A robot that travels along a tilted solar table is kept on it by rollers against the table's edges. Design the roller: four a robot, 400 a year. It turns on an upright 12 mm journal whose axis is 45 mm outside the edge. The journal hangs down from a 16 mm shoulder, level with the glass, and offers 24.3 mm before the groove of a retaining clip 18.5 mm across. Two of the journals are fixed. The other two, at the table's lower edge, are on sprung arms that let them move 6 mm each way; off the table they stand 6 mm further in. The edge is an aluminium frame 35 mm deep, with free space to 60 mm below the glass. The load is up to 170 N, at some 60 rpm, in dust, dew and sun. Two people set the robot down by hand, up to 8 mm out of place, and the roller should guide it in.

An axis 45 mm from the edge makes the tread 90 mm across. I turn it from acetal bar, which runs dry, takes up little water and is kind to the module's frame. Plain acetal chalks and cracks in the sun, so the bar must be of a UV-stabilised grade.

The tread is 24 mm wide, the width of the journal. A sealed 12 x 28 x 8 bearing goes in from each side, into a 27.92 mm seat. The rib of 24 mm bore between them holds the roller in place even if heat eases the press fit.

Below the tread a cone 24 mm high narrows by 15 mm in radius. At the fixed journals, a robot set down 8 mm out of place therefore meets a slope, not a corner. The cone ends 48 mm below the top face, inside the free space. A 52 mm recess inside it gives room for the clip and for the tool that fits it, and leaves a wall of 4 mm at the tip.

The sprung journals set the cone's size: 8 mm out of place and 6 mm of swing make 14 mm. A cone that narrowed by only 10 mm would be 4 mm too small there, and the roller's flat end would land on the module. With 15 mm the tip passes the edge with 1 mm to spare.

The part in CadQuery (millimetres):

```python
"""Side roller."""

import cadquery as cq

LEAD_IN = 0.5
BEARING_W = 8
SIDE_D, ROLLER_W = 90, 24
SIDE_CONE, SIDE_CONE_H, SIDE_RECESS = 15, 24, 52  # lead-in under a side roller, for 8 of error and 6 of swing
SEAT_D, LIP_D = 27.92, 24  # seats of two 6001 bearings, and the rib between them


def roller_seat(end, inward):
    """A bearing's seat, from one face of a roller to its rib."""
    r, floor = SEAT_D / 2, end + inward * BEARING_W
    return [(r + LEAD_IN, end), (r, end + inward * LEAD_IN), (r, floor), (LIP_D / 2, floor)]


def make_side_roller():
    """The cone under its tread leads it past the table's edge as the robot is set down.

    Drawn upside down: z = 0 is the top face, at the journal's shoulder, and z runs down.
    """
    r, tip = SIDE_D / 2, ROLLER_W + SIDE_CONE_H
    return (
        cq.Workplane("XZ")
        .polyline([(r - 1, 0), (r, 1), (r, ROLLER_W), (r - SIDE_CONE, tip), (SIDE_RECESS / 2, tip), (SIDE_RECESS / 2, ROLLER_W),
                   *roller_seat(ROLLER_W, -1), *roller_seat(0, 1)[::-1]])
        .close()
        .revolve(360, (0, 0), (0, 1))
    )


result = make_side_roller()
```
